- Closes one end of a gripper and guides it into a cardboard case.
- It hangs on the end face of the gripper's deck, which is 170 mm wide. Datum: the deck's top edge, at mid-width. Three M6 threads lie 7.5 mm below it, at 0 and ±66 mm.
- The deck is 620 mm long and the case 640 inside, with one of these parts and its screw heads at both ends.
- The group of packs is 600 mm long and hangs between the two.
- Loads: knocks from case edges and flaps, none of the group's weight.
- It touches packs and cardboard, so no sharp corners and no paint to rub off.
- 80 a year.

Room in the case rules out anything thick. Deck and case leave 10 mm at each end, and screw heads need some of it, so I use 2 mm stainless sheet. It needs no paint and springs back from a knock.

The sheet is 174 wide and runs 88 mm down from the deck's top edge. There a lip of 17 mm is bent inward by 15°. It moves the leading edge in by 17 x sin 15° = 4.4 mm, so the gripper finds a case that stands a little out of place. The group still has more than 5 mm to the lip.

Everything but the bend is cut by laser in one go: three 6.6 mm holes for the M6 screws, and the lip's corners, rounded to 8 mm so they do not catch a flap. One stroke of the brake finishes the shape, and tumbling takes off the burr.

The two upper corners stand 2 mm out past the deck on each side. Left square, they would miss the need for no sharp corners, so they are rounded to 3 mm, in the same laser cut.

CAD program (CadQuery, mm):

```python
"""End sheet. Hangs from y = 0 with its inner face on z = 0."""

import math
import cadquery as cq

CLEAR = {4: 4.5, 5: 5.5, 6: 6.6, 8: 9, 10: 11, 12: 13.5, 16: 17.5}
SHEET_W, SHEET_SCREWS, SHEET_EDGE = 174, (-66, 0, 66), 7.5
SHEET_H, SHEET_T, SHEET_R, BEND_R = 88, 2, 8, 4  # down to its lip
SHEET_TOP_R = 3  # of the upper corners, which stand out past the deck
LIP_L, LIP_ANGLE = 17, 15  # bent inward, it leads the gripper into the case


def toward(p, angle, along, across=0):
    """The point that lies so far along a direction from p, and so far to the left of it."""
    c, s = math.cos(math.radians(angle)), math.sin(math.radians(angle))
    return (p[0] + along * c - across * s, p[1] + along * s + across * c)


knee, way = (-SHEET_H, 0), 180 + LIP_ANGLE
heel, tip = (-SHEET_H - SHEET_T * math.tan(math.radians(LIP_ANGLE / 2)), SHEET_T), [toward(knee, way, LIP_L, -t) for t in (0, SHEET_T)]

part = (
    cq.Workplane("YZ")
    .polyline([(0, 0), (0, SHEET_T), heel, tip[1], tip[0], knee])
    .close()
    .extrude(SHEET_W / 2, both=True)
)
part = part.edges(cq.selectors.NearestToPointSelector((0, *heel))).fillet(BEND_R + SHEET_T)
part = part.edges(cq.selectors.NearestToPointSelector((0, *knee))).fillet(BEND_R)
part = part.faces("<Y").edges("not |X").fillet(SHEET_R)
part = part.faces(">Y").edges("not |X").fillet(SHEET_TOP_R)

result = (
    part.copyWorkplane(cq.Workplane("XY", origin=(0, 0, SHEET_T)))
    .pushPoints([(x, -SHEET_EDGE) for x in SHEET_SCREWS])
    .hole(CLEAR[6])
)
```
